This catch holds an incubator's door shut against a gasket that pushes with about 80 N, is freed by the handle, and snaps in by itself when the door is pushed shut. From its 7.95 mm pivot pin, the fixed strike's barb has an upright catch face 22.9 mm behind, a tip 2.5 mm below and a 45° ramp in front, with a pocket reaching 35 mm back and 6 mm up; a 9 mm coil spring presses down with 25 N, 18 mm in front and 8 mm up, and the handle, pivoted 24 mm below, has its flat top 12 mm below, starting at a rounded corner 19 mm in front, and turns 15°. All this happens in a channel 18 mm wide, shared with a 1.6 mm washer, with its roof 15.6 mm up; the door is wiped with 70% ethanol, and 400 catches are needed a year.

A two-armed lever does it: barb behind the pivot, tail in front between spring and handle. It is milled from aluminium 6061-T6, 16 mm thick, which with the washer leaves 0.4 mm in the channel; the 8 mm bore is reamed.

The barb rises 2.5 mm above the pivot and overlaps the strike's tip by 5 mm. Its catch face meets the strike level with the pivot, so the gasket's push can't turn it. The tip slopes back and draws the door in as it rises; a 45° slope behind lets it ride under the strike.

The tail's flat underside lies on the handle, whose 15° turn it 19°. The barb's tip then lies 23.6 sin 19° − 2.5 cos 19° = 5.3 mm below the pivot, 2.8 mm clear of the strike. At 20° the tail meets the roof.

The neck under the barb is 7 mm deep: 80 × 8.5 / (16 × 7² / 6) = 5 MPa in bending. Its inside corners have 3.2 mm radii for the cutter.

CAD program (OpenSCAD, mm):

```openscad
// Pawl, lying on its side: the pivot's axis is z, x runs to the front and y upward.

$fn = 96;
eps = 0.01;

// [u, v, corner radius]
PAWL = [[-32, -12, 1], [26, -12, 3], [26, 8, 3], [-10, 8, 2], [-13, -5, 3.2], [-23, -5, 3.2],
        [-23, 1, 0], [-23.6, 2.5, 0], [-26, 2.5, 1], [-32, -3.5, 1]];  // it rides under the strike by itself, and its tip draws the door in
LEVER_T = 16;
LEVER_BORE = 8;

function unit(v) = v / norm(v);
function xy(p) = [p[0], p[1]];

// The arc of radius r that rounds corner p between its neighbours a and b
function corner(a, p, b, r) =
    r == 0 ? [p] :
    let (
        ua = unit(a - p),
        ub = unit(b - p),
        half = acos(ua * ub) / 2,
        centre = p + unit(ua + ub) * r / sin(half),
        start = p + ua * r / tan(half) - centre,
        from = atan2(start[1], start[0]),
        turn = (180 - 2 * half) * sign(cross(ub, ua)),
        steps = ceil($fn * abs(turn) / 360)
    )
    [for (i = [0 : steps])
        let (t = from + turn * i / steps)
        centre + r * [cos(t), sin(t)]];

// A face through [u, v, corner radius] points
module outline(points) {
    n = len(points);
    polygon([
        for (i = [0 : n - 1])
            each corner(xy(points[(i + n - 1) % n]), xy(points[i]),
                        xy(points[(i + 1) % n]), points[i][2])
    ]);
}

difference() {
    linear_extrude(LEVER_T) outline(PAWL);
    translate([0, 0, -eps]) cylinder(h = LEVER_T + 2 * eps, d = LEVER_BORE);
}
```
